This strap closes a padded wrist cuff and anchors the lower end of an arm-lifting elastic.

What it meets:
- The cuff's outside is an oval of 58 by 76 mm, made of two half rounds of 29 mm radius and 18 mm flats. It is 70 mm tall.
- A plastic loop lies over the cuff's opening, on one flat. It has two bars, 3.2 mm thick and 9 mm apart, for webbing 38 mm wide.
- Hook tape and loop tape, each 1 mm thick, will be sewn on this part for the closure.
- A 25 mm elastic is sewn across it and pulls along the arm with about 75 N when the arm is straight.

The wearer opens and closes it with the other hand, gloved, many times a day. It must stay permanently attached to the loop. Make 300 a year.

Gloved hands rule out a small buckle, so the strap is drawn through the loop and pressed back on itself with hook and loop. It is 38 x 1.5 mm webbing, to suit the loop, and is laser-cut.

One end goes round the first bar and is sewn back over about 30 mm, so the loop cannot get lost. The strap then runs round the cuff, passes the second bar and returns as a tail. The tail covers 60 mm of the cuff's surface, but it lies further out on the round, so it is itself 69 mm long. A hook tape 60 mm long on it has 60 x 38 = 2,280 mm². Even if all 75 N of the elastic acted in shear there, it would be 0.033 N/mm². With the two tapes between its plies, the doubled part is 5 mm thick, and the tail's fold is shaped to lie at that height. The wide webbing also gives the elastic a 38 mm length to be sewn along.

The part in FreeCAD (millimetres):

```python
"""Wrist strap."""

import FreeCAD as App
import Part
from FreeCAD import Vector
from math import atan2, cos, degrees, radians, sin

WEBBING = 1.5
WEB_WIDE = 38
BAR_R = 1.6
LOOP_BARS = 4.5
PLIES = 2 * WEBBING + 0.2
NAP = 1
HOOKED = 2 * (WEBBING + NAP)
ARM_FLAT = 18
CUFF_T = 3
WRIST_R = 26


def fold(neck, radius, thick, plies):
    """Webbing turns round a bar and comes down on itself: its legs."""
    outer = radius + thick
    angle = 2 * degrees(atan2(2 * outer - plies, neck))
    return [(outer, -180 - angle), (neck / sin(radians(angle)) - outer, angle)]


def formed(start, heading, legs, thick, width):
    """A sheet along a line of straights (a length) and arcs (radius, degrees, + to the left). The sheet lies on its right."""

    def right(angle):
        return Vector(sin(radians(angle)), -cos(radians(angle)), 0)

    p = Vector(start.x, start.y, -width / 2)
    first = Part.LineSegment(p, p + right(heading) * thick).toShape()
    inner, outer = [], []
    for leg in legs:
        if isinstance(leg, tuple):
            radius, turn = leg
            reach = radius if turn > 0 else -radius
            centre = p - right(heading) * reach
            for side, lift in ((inner, 0), (outer, thick)):
                a, b, c = [centre + right(heading + turn * part) * (reach + lift) for part in (0, 0.5, 1)]
                side.append(Part.Arc(a, b, c).toShape())
            heading += turn
            p = centre + right(heading) * reach
        else:
            q = p + Vector(cos(radians(heading)), sin(radians(heading)), 0) * leg
            for side, lift in ((inner, 0), (outer, thick)):
                out = right(heading) * lift
                side.append(Part.LineSegment(p + out, q + out).toShape())
            p = q
    last = Part.LineSegment(p, p + right(heading) * thick).toShape()
    profile = Part.Wire(inner + [last] + outer[::-1] + [first])
    return Part.Face(profile).extrude(Vector(0, 0, width))


def cinch(radius, gap, width, sewn_tail, hook_tail):
    """A strap round a limb, long in Y, open by gap on its +X side. Its last end is drawn through a loop and pressed back on itself."""
    neck = (ARM_FLAT - gap) / 2
    sewn, hooked = degrees(sewn_tail / radius), degrees(hook_tail / radius)
    legs = [
        (radius + PLIES, -sewn),
        *reversed(fold(neck, BAR_R, WEBBING, PLIES)),
        neck, (radius, 180), ARM_FLAT, (radius, 180), neck,
        *fold(neck, BAR_R, WEBBING, HOOKED),
        (radius + HOOKED, -hooked),
    ]
    start = Vector(0, ARM_FLAT / 2, 0) + Vector(cos(radians(sewn)), sin(radians(sewn)), 0) * (radius + PLIES)
    return formed(start, sewn - 90, legs, WEBBING, width)


result = cinch(WRIST_R + CUFF_T, 2 * LOOP_BARS, WEB_WIDE, 28, 60)
Part.show(result)
```
